- Job: let an M6 bolt clamp across a hollow frame tube without squeezing the tube flat.
- The tube is 40 mm square in 304, with 2 mm walls. The bolt crosses it at right angles, through both walls.
- The tube's holes are drilled to suit this part, which stays in it for good. Other parts then seat on those faces, so nothing may stand proud.
- Bolt tension reaches 6.5 kN.
- Twelve in each machine; at 40 machines a year, 480.
- The room is dry, but surfaces are wiped with detergent.

The bolt's 6.5 kN must go through the sleeve, not through two 2 mm walls that would bow inward. A tube 10 mm outside and 7 mm inside has 40 mm² of section, so it carries 162 MPa, below the roughly 205 MPa yield of 304. The 7 mm bore leaves the M6 bolt 0.5 mm all round, enough for small errors in a welded frame.

It is made of 304 so that it welds to the frame tube without a second alloy. Length is 40 mm, the full width of the tube; the welds are dressed flush. Sawing stock tube is all the shaping it needs.

The model, in build123d:

```python
"""Small sleeve."""

from build123d import *

Z = Vector(0, 0, 1)
STANDING = (Align.CENTER, Align.CENTER, Align.MIN)
SLEEVE_D, SLEEVE_WALL = {6: 10, 8: 12}, 1.5  # welded into a tube where a bolt passes through it, and dressed flush
TUBE = 40


def facing(point, way):
    return Location(Plane(origin=point, z_dir=way))


def boss(points, way, d, length, mode=Mode.ADD):
    with Locations(*[facing(p, way) for p in points]):
        Cylinder(d / 2, length, align=STANDING, mode=mode)


def drill(points, way, d, depth):
    boss(points, way, d, depth, Mode.SUBTRACT)


def crush_sleeve(m):
    boss([(0, 0)], Z, SLEEVE_D[m], TUBE)
    drill([(0, 0)], Z, SLEEVE_D[m] - 2 * SLEEVE_WALL, TUBE)


with BuildPart() as part:
    crush_sleeve(6)

result = part.part
```
